- This is the underside of a toy robot's right forearm. It closes against the upper half and traps the elbow piece, the hand and a side trim.
- Datum: elbow axis and seam; x outward, y toward the hand, depth downward, in mm.
- Elbow piece: a plate, 36 wide and 20 high, ends at y 15.5. Behind it come a neck, 24 wide and 12 high, and a head, 24 wide and 19 high, from y 18.8 to 20.6.
- Hand: wrist 17 square, with a flange 25 high from y 68.9 to 71.
- Trim: on the outer side, centred at (20.5, 40), tilted 8°, 34 long and 21 high. A tab, 6 × 1.4, stands 2 nearer the hand than that centre and reaches 12.6 deep; the vestige of its gate needs 0.6 more.
- Upper half: screw boss, 5.4 across, at (0, 29), ending at the seam, for a 2.6 × 8 tapping screw with a 4.9 head; 2.8 sockets at (±18.5, 64).
- Load: 20 N at the fist, y 103, in any direction.
- Yearly need: 100,000.

The end wall at the elbow works hardest. Pushed up or down at the fist, the forearm levers on the plate's edge and the head's rim, about 18 mm apart: 20 × (103 − 17) / 18 = 96 N. I make that wall 2.6 mm thick, against 1.6 elsewhere, and it fills the gap between plate and head with 0.3 to 0.4 mm to spare on each face. Four gussets run from it along the shell, two beside the head and two beneath it.

Mouths at both ends are cut from the seam, so elbow piece and wrist are laid in and can't pull out. Their edges lean 3° where the mould halves shut. A slotted post catches the trim's tab. With the tab flush with the trim's rim, the slot's floor would leave only 0.2 to 0.5 mm of skin along its outer edge, too thin to mould soundly. I set the slot 1 mm further inward, which leaves about 1 mm. I ask the trim's designer to move both its tabs 1 mm inward to suit, on a rim that runs 1 mm deeper there, and the upper half's designer to move that slot likewise.

The screw comes from below, out of sight, in a sunk tube that stands 1.2 mm past the seam and centres on the upper boss. Two 2.6 mm pins near the hand line up the halves.

ABS, injection moulded, gives the glossy skin and the thin walls in one shot. Gussets 1.2 mm thick at the tip, though, would be 1.4 to 1.6 mm where they meet the 1.6 mm skin, and solid posts for the pins 3.7 mm, so both would leave sink marks in the gloss. I make the gussets 0.6 mm thick at the tip, which 0.5° of draft brings to 0.7 to 0.9 mm at the root. Each pin is one cross of such ribs, from its tip down to the skin, where they are about 0.95 mm thick, and 2.6 mm across in its socket; a round pin on crossed ribs would lock in the mould. The end wall itself bears its load: 96 × 7 / (24 × 2.6² / 6) = 25 MPa, against about 40 for ABS. The gussets must stay, though, for the 1.6 mm skin that it bends against would alone see 96 × 7 / (24 × 1.6² / 6) = 66 MPa. Thin as they are, the two beside the head, 14 mm high and 0.6 mm thick at the tip, take that moment at 96 × 7 / (2 × 0.6 × 14² / 6) = 17 MPa.

The model, in FreeCAD:

```python
"""Right forearm lower. Z points up from the seam, so the brief's depth is -Z. Side -1 is this half, side 1 the upper one; the knuckle is the brief's elbow piece."""

import math
import FreeCAD as App
import Part
from FreeCAD import Vector

LIMB_WALL = 1.6
DRAFT, RIB_DRAFT, PIN_DRAFT = (math.tan(math.radians(a)) for a in (1.2, 0.7, 0.6))
SHUT_DRAFT = math.tan(math.radians(3))  # of a window's edges, along which cavity and core shut on each other
CORNER_R = 0.8
RIB = 1.2
SKIN_RIB, SKIN_RIB_DRAFT = 0.6, math.tan(math.radians(0.5))  # at its tip; behind the glossy skin, which a thicker root would sink
FIT, GAP = 0.1, 0.3  # round trapped pieces; between shells
CLEAR_D = 2.9
BOSS_D, WELL_D, WELL_WALL, WELL_FLOOR, SPIGOT = 5.4, 5.5, 1.2, 1.8, 1.2
PEG_D = 2.6  # locating pegs
TAB_WIDTH, TAB_T, TAB_REACH = 6, 1.4, 2.6  # tabs of the trims, caught in the seams
TAB_SINK = 1  # of the tabs, inward from the trim's rim, which leaves skin outside their slots
KNUCKLE_NECK, KNUCKLE_HEAD, END_WALL = (12, 24), 19, 2.6  # the forearm's end wall lies between head and plate
FOREARM_ROWS = [(15.8, -21, 21, 15.5, 16.5, 0.92), (24, -23, 23, 18, 18.8, 0.86), (36, -25, 25, 20, 20.6, 0.78), (50, -26.8, 26.8, 21.4, 21.8, 0.7),
                (62, -27.5, 27.5, 21.8, 22.2, 0.65), (73, -27, 27, 21.3, 21.7, 0.63)]
CUFF_Y, CUFF_LIFT = (62, 71), 2.3
FOREARM_SCREW, FOREARM_DOWELS = (0, 29), [(-18.5, 64), (18.5, 64)]
TRIM_AT, TRIM_TILT = (20.5, 40), 8
TRIM_ROWS = [(-17, -6, 6, 6.5, 6.5, 0.8), (-10, -9.5, 9.5, 10, 10, 0.8), (2, -10.5, 10.5, 11.5, 11.5, 0.8), (17, -8, 8, 8.5, 8.5, 0.8)]
WRIST = (17, 17)


def polar(radius, degrees):
    return radius * math.cos(math.radians(degrees)), radius * math.sin(math.radians(degrees))


def around(at, width, height):
    return at[0] - width / 2, at[0] + width / 2, at[1] - height / 2, at[1] + height / 2


def prism(corners, z0, z1, inset=0.0, draft=DRAFT):
    """A rectangle (x0, x1, y0, y1), moved in by inset, drawn from z0 to z1, where it is narrower by its draft."""
    x0, x1, y0, y1 = corners
    (low, a), (high, b) = sorted([(z0, inset), (z1, inset + draft * abs(z1 - z0))])
    # the wedge tapers along Y, and is then stood up along Z
    wedge = Part.makeWedge(x0 + a, low, a - y1, b - y1, x0 + b, x1 - a, high, -y0 - a, -y0 - b, x1 - b)
    wedge.rotate(Vector(0, 0, 0), Vector(1, 0, 0), 90)
    return wedge


def curve(rows, column):
    """A smooth curve through one column of the rows, which never overshoots them."""
    ys, values = [r[0] for r in rows], [r[column] for r in rows]
    rates = [(b - a) / (y1 - y0) for a, b, y0, y1 in zip(values, values[1:], ys, ys[1:])]
    slopes = [rates[0], *(2 * p * q / (p + q) if p * q > 0 else 0 for p, q in zip(rates, rates[1:])), rates[-1]]

    def value(y):
        k = min(max(sum(v <= y for v in ys) - 1, 0), len(ys) - 2)
        h = ys[k + 1] - ys[k]
        t = min(max((y - ys[k]) / h, 0), 1)
        return (1 + 2 * t) * (1 - t) ** 2 * values[k] + t * (1 - t) ** 2 * h * slopes[k] + t * t * (3 - 2 * t) * values[k + 1] + t * t * (t - 1) * h * slopes[k + 1]

    return value


def bezier(points):
    arc = Part.BezierCurve()
    arc.setPoles(points)
    return arc.toShape()


def sculpted(rows, side=1, inset=0.0):
    """A flowing body on one side of the seam, lofted along Y through rows (y, x0, x1, height on side 1, height on side -1, fullness).
    It starts a little past the seam, has draft all round, and is offset inward by inset."""
    left, right, high, full = (curve(rows, k) for k in (1, 2, 3 if side > 0 else 4, 5))
    reach = [polar(inset, a) for a in range(-90, 91, 3)]

    def moved(edge, y, way):
        return way * (min if inset > 0 else max)(way * edge(y + dy) - dx for dx, dy in reach)

    first, last, past = rows[0][0] + inset, rows[-1][0] - inset, 1 + inset / 10
    fine = [(y, moved(left, y, -1), moved(right, y, 1), moved(high, y, 1)) for y in (first + (last - first) * k / 120 for k in range(121))]
    run = [0]
    for a, b in zip(fine, fine[1:]):
        run.append(run[-1] + math.hypot(b[0] - a[0], max(abs(v - u) for u, v in zip(a[1:], b[1:]))))
    count, station, wires = min(2 * len(rows), 24), curve([(s, f[0]) for s, f in zip(run, fine)], 1), []
    for k in range(count):
        y = station(run[-1] * k / (count - 1))
        x0, x1, h, f = moved(left, y, -1), moved(right, y, 1), moved(high, y, 1) + past, full(y)
        tilt, middle = RIB_DRAFT * (first + last - 2 * y) / (last - first), (x0 + x1) / 2

        def spot(x, z):
            return Vector(x, y + tilt * (z - past), side * (z - past))

        quarters = [bezier([spot(x, 0), spot(x + way * DRAFT * f * h, f * h), spot(middle + f * (x - middle), h), spot(middle, h)]) for x, way in ((x1, -1), (x0, 1))]
        wires.append(Part.Wire([*quarters, Part.makeLine(spot(x0, 0), spot(x1, 0))]))
    return Part.makeLoft(wires, True, False, False, 8)


def turned(profile, at=(0, 0)):
    """A round body from its half section (radius, z)."""
    points = [Vector(r, 0, z) for r, z in profile]
    body = Part.Face(Part.makePolygon(points + points[:1])).revolve(Vector(0, 0, 0), Vector(0, 0, 1), 360)
    body.Placement = App.Placement(Vector(*at, 0), App.Rotation(Vector(0, 0, 1), 37))
    return body


def post(at, diameter, z0, z1, draft=RIB_DRAFT):
    """A round post that has its diameter at z0 and widens toward z1."""
    return turned([(0, z0), (diameter / 2, z0), (diameter / 2 + draft * abs(z1 - z0), z1), (0, z1)], at)


def web(corners, z0, z1):
    """A rib that has this outline at its tip z0, and thickens toward its root z1."""
    return prism(corners, z0, z1, draft=-RIB_DRAFT)


def thin_web(corners, z0, z1):
    """A rib behind the glossy skin."""
    return prism(corners, z0, z1, draft=-SKIN_RIB_DRAFT)


def window(corners, height):
    """An opening cut from the seam through an outer wall, with edges that lean enough for the mould's halves to shut along them."""
    return prism(corners, -height, 1.5, DRAFT * height, -SHUT_DRAFT)


def coved(room):
    """A room whose corners are rounded, but for those of its open face."""
    room = room.Solids[0]
    # the arched edges of its two end faces
    return room.makeFillet(CORNER_R, [e for e in room.Edges if e.BoundBox.ZLength > 1 and e.BoundBox.YLength < 1])


def well_tube(at):
    """The sunk tube of a screw that enters from this side; its floor lies on the other half's boss at the seam."""
    return post(at, WELL_D + 2 * WELL_WALL, SPIGOT, -42)


def well_bore(at, reach=45):
    """What is cut from that tube: the socket for the boss, the screw's clearance and the well."""
    socket = BOSS_D / 2 + FIT
    top = WELL_D / 2 + RIB_DRAFT * (reach - WELL_FLOOR)
    return turned([(0, SPIGOT + 0.1), (socket + 0.2, SPIGOT + 0.1), (socket, SPIGOT - 0.3), (socket, 0), (CLEAR_D / 2, 0),
                   (CLEAR_D / 2, -WELL_FLOOR), (WELL_D / 2, -WELL_FLOOR), (top, -reach), (0, -reach)], at)


def dowel(at):
    """Locates two halves on each other: a pin, which is a cross of thin ribs from its tip to the skin."""
    pin = turned([(0, 3), (PEG_D / 2 - 0.3, 3), (PEG_D / 2, 2.6), (PEG_D / 2, 0), (PEG_D / 2 + 0.3, 0), (PEG_D / 2 + 0.3 + RIB_DRAFT * 30, -30), (0, -30)], at)
    across, along = (thin_web(around(at, *size), 3, -30) for size in ((2 * PEG_D, SKIN_RIB), (SKIN_RIB, 2 * PEG_D)))
    return pin.common(across.fuse(along).removeSplitter()).Solids[0]


def tab_seat(half_width, y=0.0):
    """The slotted post in which a half shell catches one tab of the trim."""
    across = App.Placement(Vector(*TRIM_AT, 0), App.Rotation(Vector(0, 0, 1), 90 - TRIM_TILT)).toMatrix()
    slot = around((y, TAB_SINK - TAB_T / 2), TAB_WIDTH + 2 * FIT, TAB_T + 2 * FIT)
    seat = prism(slot, -(half_width + GAP), -40, -RIB, -RIB_DRAFT)

    def room(reach):
        return prism(slot, -(half_width - 1), -reach, draft=PIN_DRAFT)

    return seat.cut(room(41)).transformed(across), room(half_width + TAB_REACH + FIT).transformed(across)


def raised_cuff(inset=0.0):
    """The panel that stands proud of the forearm by its lift."""
    skin = sculpted(FOREARM_ROWS, -1, inset - CUFF_LIFT)
    return skin.common(prism((-40, 40, *CUFF_Y), 0.5 if inset else 0, -45, inset)).Solids[0]


TRIM_PLACE = App.Placement(Vector(*TRIM_AT, 0), App.Rotation(Vector(0, 0, 1), -TRIM_TILT) * App.Rotation(Vector(0, 1, 0), 90))
TRIM_TAB_AT = 2


def forearm_gaps():
    """The mouths for knuckle and wrist, and the window of the trim."""
    ends = [(FOREARM_ROWS[0][0] + 0.8, KNUCKLE_NECK[::-1]), (FOREARM_ROWS[-1][0] - 0.8, WRIST)]
    mouths = [window(around((0, y), wide + 3 * FIT, 5), high / 2 + FIT) for y, (wide, high) in ends]
    return [*mouths, sculpted(TRIM_ROWS, 1, -0.2).transformed(TRIM_PLACE.toMatrix())]


def forearm_room():
    """With round corners, and a thick wall at the end that the knuckle's head pulls on."""
    end = FOREARM_ROWS[0][0]
    room = sculpted(FOREARM_ROWS, -1, LIMB_WALL).cut(web((-30, 30, end, end + END_WALL), 2, -24))
    return coved(room).fuse(coved(raised_cuff(LIMB_WALL)))


def end_wall_bracing():
    """Gussets beside the knuckle's head and between it and the shell."""
    end, root, beside = FOREARM_ROWS[0][0], -24, KNUCKLE_NECK[1] / 2 + 1.5
    over = KNUCKLE_HEAD / 2 + 0.6
    gussets = [(s * x, end + 12, z) for s in (-1, 1) for x, z in ((beside, 0.4), (beside / 2, over))]
    return [thin_web((x - SKIN_RIB / 2, x + SKIN_RIB / 2, end + 0.5, y), -z, root) for x, y, z in gussets]


def make_right_forearm_lower():
    seat, slot = tab_seat(max(row[2] for row in TRIM_ROWS), TRIM_TAB_AT)
    fittings = [well_tube(FOREARM_SCREW), *(dowel(at) for at in FOREARM_DOWELS), seat, *end_wall_bracing()]
    # stock above the seam, for the ribs and bosses that stand past it
    stock = Part.makeBox(42, 43, 6, Vector(-21, 24, -1))
    half = sculpted(FOREARM_ROWS, -1).fuse([raised_cuff(), stock])
    # the room and all that lies above the seam are taken out, but for the fittings
    above = Part.makeBox(100, 100, 10, Vector(-50, -5, 0))
    half = half.cut(forearm_room().fuse(above).cut(fittings))
    half = half.cut([*forearm_gaps(), slot])
    return half.cut(well_bore(FOREARM_SCREW)).removeSplitter()


result = make_right_forearm_lower()
Part.show(result)
```
